- Closes a servo bay in the top of a starboard wing and helps hold the servo down.
- Datum: the servo's shaft axis at the outer face of its arm; x aft, y outboard, z up.
- Opening in the wing skin: x -58 to 28, y -96 to 8, with 4 mm corners.
- The wing's outer surface must continue across it: about 29 mm above the shaft at x -46, and 21 mm at x 18.
- Servo ears: top faces at z 2, 4 mm thick, with holes at x -46.5 and 18.5, y -78 and -22. Tapped rails 5 mm thick lie directly under them.
- The servo's case lies between the ears, x -40 to 12 and y -92 to -8, and rises to z 13.
- The arm is 6 mm thick and 38 mm long to its eye, 18 mm wide at the shaft and 11 mm at the eye. It stands up through the surface, and swings 30 degrees aft from upright.
- Servo torque: 20 N m at peak.
- Rain, sun, airflow at 45 m/s. 30 a year.

One set of screws can hold both cover and servo, which saves four fixings and a frame round the opening. The cover therefore has four posts, 11 mm thick, that reach down to the servo's ears. M4 x 16 screws sit in wells 9 mm above the shaft's level and pass through post, ear and rail.

The posts differ in height because the wing falls towards the rear, and the 2 mm lid follows that curve. Printing in PA12 powder gives curve, posts and wells in one piece.

At 20 N m, the screw rows 65 mm apart carry 308 N, or 154 N a screw. On a post's 79 mm² that is 2 MPa, but the screw's 7 mm head bears on only 23 mm² round its 4.5 mm hole, which makes 6.8 MPa. PA12, with a strength of about 48 MPa, stands that. It doesn't stand the usual 3 N m on an M4 screw, which presses with some 4 kN, or over 170 MPa: tighten to 0.5 N m beyond the thread's own drag, for about 625 N and 28 MPa.

The lid is 0.5 mm smaller than the opening all round. A slot 46 mm long and 7.4 mm wide lets the arm swing, with 0.7 mm on each side of it.

CAD program (CadQuery, mm):

```python
"""Right flap servo cover. Drawn in the wing's frame: x aft and z up from the flap's hinge line, y outboard from the aircraft's centreline. The brief's datum lies at x -69, y 1980, z 12."""

import math
import cadquery as cq

BOOM_Y, POD_HALF = 1180, 50
WING_ROOT = (BOOM_Y + POD_HALF + 2, -355, 185, 92, 8)  # the aerofoils
WING_END = (3950, -205, 75, 40, 3)
SHROUD = 5  # the fixed skins end so far ahead of the hinge


def spread(first, last, count):
    return [first + (last - first) * k / (count - 1) for k in range(count)]


def foil(nose, tail, thick, camber, t):
    """X and Z on the upper side of a NACA four-digit thickness form, cambered ahead of the hinge. t: 0 at the nose, 1 at the tail."""
    u = t * t
    x = nose + (tail - nose) * u
    half = 5 * thick * (0.2969 * t - 0.126 * u - 0.3516 * u**2 + 0.2843 * u**3 - 0.1036 * u**4)
    ahead = min((x - nose) / -nose, 1)
    return x, half + 6.75 * camber * ahead * (1 - ahead) ** 2


def share(y):
    return (y - WING_ROOT[0]) / (WING_END[0] - WING_ROOT[0])


def skin(y, t):
    """From the nose (t = 0) to the shroud over the hinge (t = 1)."""
    ends = [foil(*row[1:], t * math.sqrt((-SHROUD - row[1]) / (row[2] - row[1]))) for row in (WING_ROOT, WING_END)]
    x, z = (a + (b - a) * share(y) for a, b in zip(*ends))
    return cq.Vector(x, y, z)


def place(y, x):
    """The t at which the skin passes x."""
    nose = WING_ROOT[1] + (WING_END[1] - WING_ROOT[1]) * share(y)
    return math.sqrt((x - nose) / (-SHROUD - nose))


def height(y, x):
    return skin(y, place(y, x)).z


def normal(y, t):
    """The way out of the skin."""
    along, around = skin(y + 0.2, t) - skin(y - 0.2, t), skin(y, t + 1e-4) - skin(y, t - 1e-4)
    return around.cross(along).normalized()


def inset(y, t, depth):
    """X and Z of the point in the section at y that lies so deep under the skin."""
    point, out = skin(y, t), normal(y, t)
    step = depth / (out.x**2 + out.z**2)
    return point.x - out.x * step, point.z - out.z * step


def section(y, places, thick):
    """The outline at y of a plate flush with the skin."""
    outer = [inset(y, t, 0) for t in places]
    inner = [inset(y, t, thick) for t in reversed(places)]
    parameters = list(range(len(places)))
    return (
        cq.Workplane("XZ", origin=(0, y, 0))
        .spline(outer, parameters=parameters)
        .lineTo(*inner[0])
        .spline(inner, parameters=parameters)
        .close()
        .val()
    )


HORN_T = 6
LINK = 70
SERVO_X = (-40, 12)
SERVO_EAR, SERVO_EAR_T = 13, 4
SERVO_HOLES = [(x, y) for x in (SERVO_X[0] - SERVO_EAR / 2, SERVO_X[1] + SERVO_EAR / 2) for y in (-78, -22)]
BAY_X, BAY_Y, BAY_R, COVER_T, COVER_SEAT = (-127, -41), (-96, 8), 4, 2, 9
GAP = 0.5

# the plane of the flap's linkage and the place of its servo
ARM = 1980
SHAFT_Z = 12
SHAFT_X = -math.sqrt(LINK**2 - SHAFT_Z**2)


def servo_cover():
    """Flush with the skin; its four screws also hold the servo."""
    posts = [(SHAFT_X + x, ARM + y) for x, y in SERVO_HOLES]
    stations = spread(ARM + BAY_Y[0] - 5, ARM + BAY_Y[1] + 5, 3)
    places = spread(place(ARM, BAY_X[0] - 12), 0.99, 9)

    bay = (
        cq.Workplane("XY", origin=(sum(BAY_X) / 2, ARM + sum(BAY_Y) / 2, 0))
        .rect(BAY_X[1] - BAY_X[0] - 2 * GAP, BAY_Y[1] - BAY_Y[0] - 2 * GAP)
        .extrude(80, both=True)
        .edges("|Z")
        .fillet(BAY_R - GAP)
    )
    plate = cq.Solid.makeLoft([section(y, places, COVER_T) for y in stations])
    cover = cq.Workplane(obj=plate).intersect(bay)

    foot = SHAFT_Z + SERVO_EAR_T / 2
    for x, y in posts:
        cover = cover.union(cq.Workplane("XY", origin=(x, y, foot)).circle(11 / 2).extrude(height(y, x) - 1 - foot))

    seat = SHAFT_Z + COVER_SEAT
    screws = cq.Workplane("XY", origin=(0, 0, SHAFT_Z)).pushPoints(posts).circle(4.5 / 2).extrude(COVER_SEAT)
    heads = cq.Workplane("XY", origin=(0, 0, seat)).pushPoints(posts).circle(7.6 / 2).extrude(40)
    slot = cq.Workplane("XY", origin=(SHAFT_X, ARM - HORN_T / 2, 0)).rect(46, HORN_T + 1.4).extrude(80)
    return cover.cut(screws).cut(heads).cut(slot)


result = servo_cover()
```
